What touches the object is the last segment of a robot's thumb, and that is your part. Take the joint's axis as datum: x along it, z toward the tip, pad toward -y.

Two steel levers drive the segment. They are 1.5 mm thick with inner faces at x = ±6.25, 6.2 mm wide, and have a 2.7 mm hole at z = 26 for an M2.5 screw. At z = 0 each is clamped by a pan head 5 mm across. Between them sits the joint's gear case, 11 mm wide, which stays inside as the segment bends from 0 to 90°. The cover before it leaves 17.9 mm of width and 10.5 mm of depth below the axis. Its two ears hold the gear case from both sides: with the joint straight they stand from y = 5 to 10.3 and reach up to z = 5.

The pad takes up to 17.5 N at z = 40, square to it. It works in dry rooms, and students will see it closely. One is needed for each hand, 150 a year.

The pad's 17.5 N has to reach two thin levers through a light hollow body. About the joint's axis, the screws at z = 26 take 17.5 × 40 / 26 = 27 N, or 13.5 N each.

I sinter the tip upright in PA12 and paint it. Walls are 1.2 mm, but round the lever ends a solid core joins both cheeks to the pad's wall, from 3.6 mm below the screws to 4.8 above. Each screw goes through its lever into a heat-set M2.5 insert in that core. The hole for the inserts is 3.2 mm, so that their knurl melts 0.15 mm into the nylon all round. At 3.5 mm, their own outside, it would find none, and an insert could turn or pull out.

The levers slide into channels with 0.15 mm of room for the print's scatter and 0.8 mm of nylon outside them. The pan heads at the joint stand in 5.2 mm holes and act as dowels.

The body is 17.4 mm wide, so it enters the cover with 0.25 mm on each side. It tapers to a blunt end at z = 47.5; the last 7 mm are solid. A hood covers the joint's back, and an arched window on the pad side gives the joint room at full bend.

The part in FreeCAD (millimetres):

```python
"""Thumb tip."""

import math
import FreeCAD as App
import Part
from FreeCAD import Vector

THUMB_TIP_LENGTH = 47.5
LEAD_IN = 0.3
SHAFT_SHOULDER = 6.25
LEVER_T = 1.5
LEVER_R = 3.8
LEVER_FACE = SHAFT_SHOULDER + LEVER_T
PIVOT_HEAD_ROOM = 5.2  # the pan heads bear on the levers, and stand in these holes as the tip's dowels
COVER_WALL = 1.2
CHEEK_FACE = SHAFT_SHOULDER + 0.15
BED = 0.15  # room for the print's scatter round the levers
CHANNEL_FACE = LEVER_FACE + BED
THUMB_TIP_ROWS = ((-5, 8.7, -7.4, 17.1, 1.8, 2.8, 6), (4, 8.7, -7.6, 16.3, 1.9, 2.9, 6), (14, 8.7, -8, 14.9, 1.9, 2.8, 5.6), (29, 8.7, -6, 12.8, 1.8, 2.9, 4.8),
                  (36, 7.6, -3.8, 11.7, 1.9, 2.6, 4.2), (43, 6.4, -1.2, 10.6, 2, 2.4, 3.2), (46.3, 5.5, 0.5, 9.6, 1.9, 2, 2.4), (THUMB_TIP_LENGTH, 4.2, 2, 8.2, 1.5, 1.6, 1.7))
TIP_FOOT = ((-14, -1), (-3, -4.2), (2, -4.2), (4.5, -1.5), (4.5, 6), (9.5, 6), (11.2, 2), (11.2, -4.4), (25, -4.4))
THUMB_TIP_FOOT = ((-14, 1.5), *TIP_FOOT[1:-2], (11.2, -1.5), (25, -1.5))
TIP_WINDOW = (3.8, 6)
TIP_HOLLOW = 7  # a tip is hollow up to so far from its end
TIP_LEVER = (3.1, 2.5)  # half width, corner radius
TIP_LIP_END = -0.7  # where the wall behind a lever ends, square
TIP_CORE = (4.6, -3.6, 4.8)  # ties the cheeks and the pad's wall round the levers' ends: back y, and lower and upper end from the screw
THUMB_TIP_SCREW = 26
TIP_INSERT_HOLE_D = 3.2  # the M2.5 inserts are 3.5 across, and their knurl melts into the nylon
EDGE_R = 1.6


def rod(d, start, end):
    way = Vector(*end) - Vector(*start)
    return Part.makeCylinder(d / 2, way.Length, Vector(*start), way)


def block(x0, x1, y0, y1, z0, z1):
    return Part.makeBox(abs(x1 - x0), abs(y1 - y0), abs(z1 - z0), Vector(min(x0, x1), min(y0, y1), min(z0, z1)))


def outline(points, radius, sharp=()):
    """A closed wire through points, its corners rounded but for those listed in sharp."""
    corners = []
    for k, p in enumerate(points):
        if k in sharp:
            corners.append((p, None, p))
            continue
        a = (points[k - 1] - p).normalize()
        b = (points[(k + 1) % len(points)] - p).normalize()
        angle = a.getAngle(b) / 2
        reach = radius / math.tan(angle)
        middle = p + (a + b).normalize() * (radius / math.sin(angle) - radius)
        corners.append((p + a * reach, middle, p + b * reach))
    edges = []
    for k, (start, middle, end) in enumerate(corners):
        edges.append(Part.LineSegment(corners[k - 1][2], start).toShape())
        if middle is not None:
            edges.append(Part.Arc(start, middle, end).toShape())
    return Part.Wire(edges)


def even(rows, count):
    """Rows at even steps, on curves that pass through the given ones and never overshoot them."""
    steps = [math.hypot(b[0] - a[0], max(abs(v - u) for u, v in zip(a[1:4], b[1:4]))) for a, b in zip(rows, rows[1:])]
    rates = [[(v - u) / h for u, v in zip(a, b)] for a, b, h in zip(rows, rows[1:], steps)]
    slopes = [rates[0], *([2 * p * q / (p + q) if p * q > 0 else 0 for p, q in zip(a, b)] for a, b in zip(rates, rates[1:])), rates[-1]]
    out = []
    for i in range(count):
        s, k = i * sum(steps) / (count - 1), 0
        while k < len(steps) - 1 and s > steps[k]:
            s, k = s - steps[k], k + 1
        t, h = s / steps[k], steps[k]
        out.append([(1 + 2 * t) * (1 - t) ** 2 * a + t * (1 - t) ** 2 * h * p + t * t * (3 - 2 * t) * b + t * t * (t - 1) * h * q
                    for a, b, p, q in zip(rows[k], rows[k + 1], slopes[k], slopes[k + 1])])
    return out


def digit_section(z, half, front, back, bevel, across_back, deep_back, wall=0.0):
    """Eight sides with rounded corners; with wall, the room inside."""
    half, front, back, cut = half - wall, front + wall, back - wall, 0.55 * wall
    right = [(half - bevel + cut, front), (half, front + bevel - cut), (half, back - deep_back + 1.3 * cut), (half - across_back + 0.8 * cut, back)]
    points = right + [(-x, y) for x, y in reversed(right)]
    return outline([Vector(x, y, z) for x, y in points], EDGE_R - 0.6 * wall)


def digit_body(rows, count, wall=0.0, top=None):
    """The tip's outer body, or with wall the room in it, which runs past its open end."""
    rows = [r for r in even(rows, count) if top is None or r[0] <= top]
    if wall:
        rows[0][0] -= 1
    return Part.makeLoft([digit_section(*r, wall) for r in rows], True, False, False, 8)


def side_cut(points):
    """All that lies below an edge that is drawn from the side."""
    corners = [(points[-1][0], -40), (points[0][0], -40)]
    count = len(points)
    wire = outline([Vector(-20, y, z) for y, z in [*points, *corners]], 2, sharp=(0, count - 1, count, count + 1))
    return Part.Face(wire).extrude(Vector(40, 0, 0))


def window(height, arch, depth):
    """The arched cut-out in the tip's pad side."""
    points = [Vector(x, depth, z) for x, z in ((-3.8, height), (-CHEEK_FACE, height), (-CHEEK_FACE, -10),
                                               (CHEEK_FACE, -10), (CHEEK_FACE, height), (3.8, height))]
    edges = [Part.LineSegment(a, b).toShape() for a, b in zip(points, points[1:])]
    edges.append(Part.Arc(points[-1], Vector(0, depth, arch), points[0]).toShape())
    return Part.Face(Part.Wire(edges)).extrude(Vector(0, -15, 0))


def tip(rows, foot, screw_z, sides):
    """A tip with its hood, the room for the gear case, and channels for two levers, which are screwed to its core from those sides."""
    hollow, half, inner, (back, low, top) = rows[-1][0] - TIP_HOLLOW, TIP_LEVER[0] + BED, SHAFT_SHOULDER - 0.1, TIP_CORE

    room = digit_body(rows, 14, COVER_WALL, hollow + 3)
    room = room.cut(block(-20, 20, -20, 30, hollow, 60))
    for s in (1, -1):
        room = room.cut(block(s * CHEEK_FACE, s * 20, -20, 6, -10, 60))
    room = room.cut(block(-20, 20, -20, back, screw_z + low, screw_z + top)).removeSplitter()

    part = digit_body(rows, 14).cut(side_cut(foot)).cut(room)
    for s in (1, -1):
        points = [(-half - 2 * LEAD_IN, -10), (6, -10), (6, TIP_LIP_END), (half, TIP_LIP_END), (half, screw_z + half + BED), (-half, screw_z + half + BED),
                  (-half, -2), (-half - 2 * LEAD_IN, -LEVER_R)]
        channel = Part.Face(Part.makePolygon([Vector(s * inner, y, z) for y, z in points + points[:1]]))
        part = part.cut(channel.extrude(Vector(s * (CHANNEL_FACE - inner), 0, 0)))
    part = part.cut(window(*TIP_WINDOW, -3))
    part = part.cut(rod(PIVOT_HEAD_ROOM, (-20, 0, 0), (20, 0, 0)))
    part = part.cut(rod(TIP_INSERT_HOLE_D, (-SHAFT_SHOULDER, 0, screw_z), (SHAFT_SHOULDER, 0, screw_z)))
    for s in sides:
        part = part.cut(rod(PIVOT_HEAD_ROOM, (s * SHAFT_SHOULDER, 0, screw_z), (s * 20, 0, screw_z)))
    return part.removeSplitter()


result = tip(THUMB_TIP_ROWS, THUMB_TIP_FOOT, THUMB_TIP_SCREW, [1, -1])
Part.show(result)
```
